A gripped pane of up to 600 kg is turned by hand in its own plane. Your part is the shaft that it turns on. Quantity: 150 a year.

Along the axis, from the rear bearing's outer face at 0, forward positive:
- Two taper roller bearings, bore 50, outer faces at 0 and 64, each with a 0.5 mm sealing ring against that face.
- A self-locking slotted nut M50 × 1.5, 11 mm high, behind the rear one.
- An index disc, bore 62, at 66 to 78, and a star plate that carries the grippers, bore 50.1, at 105 to 135. Both stay on for good.
- A vacuum union's stem, 24.8 mm in diameter, passes right through from its seat at −14.

The pane's weight acts at 272, across the axis when the pane is upright. Site dust and rain.

Everything on this shaft either clamps against a shoulder or is welded, so weldable S355 suits it. It is turned from both ends, drilled through at 25 mm for the union and plated after welding. It is 149 mm long.

The 50 mm bearing seat ends at a shoulder at 64.5. The nut pulls both bearings up against it. In front the neck is 62 mm, which seats the disc and backs the star plate at 105.

The highest bending is at the shoulder: 5,886 N × 207.5 mm = 1.22 kN m. The hollow 50/25 section has 11,500 mm³, so it sees 106 MPa, under a third of yield.

A 50 mm spigot runs right through the star plate. It can then be welded on both sides: a fillet behind, at the neck, and in front a 7 mm bevel that is filled and dressed flush.

The part in OpenSCAD (millimetres):

```openscad
// Spindle. z runs forward along the axis; the rear bearing's outer face, 0 in the brief, is at z = 358.

$fn = 96;

HOUSING_X = [358, 422];
SPINDLE_BEARING = [50, 80, 20];
SPINDLE_BORE = 25;
SEAL_RING_T = 0.5;
ARM_X = 472;
ARM_A = 50;
ARM_WALL = 4;
STAR_T = 30;
STAR_X = ARM_X + ARM_A / 2 - ARM_WALL - STAR_T;
SPINDLE_NECK_D = 62;
SPINDLE_SPIGOT_D = 50;
SPINDLE_BEVEL = 7;

SPINDLE_X = [HOUSING_X[0] - 14, STAR_X + STAR_T];

// Hollow for the rotary union. Its spigot runs through the star, and is bevelled for the weld in front
rear = SPINDLE_X[0];
front = SPINDLE_X[1];
neck = SPINDLE_NECK_D / 2;
spigot = SPINDLE_SPIGOT_D / 2;
bore = SPINDLE_BORE / 2;
seat = SPINDLE_BEARING[0] / 2;
shoulder = HOUSING_X[1] + SEAL_RING_T;

// seats for the bearings, M50 x 1.5 for the lock nut
rotate_extrude()
    polygon([
        [bore, rear],
        [seat - 1, rear],
        [seat, rear + 1],
        [seat, shoulder],
        [neck, shoulder],
        [neck, STAR_X],
        [spigot, STAR_X],
        [spigot, front - SPINDLE_BEVEL],
        [spigot - SPINDLE_BEVEL, front],
        [bore, front]
    ]);
```
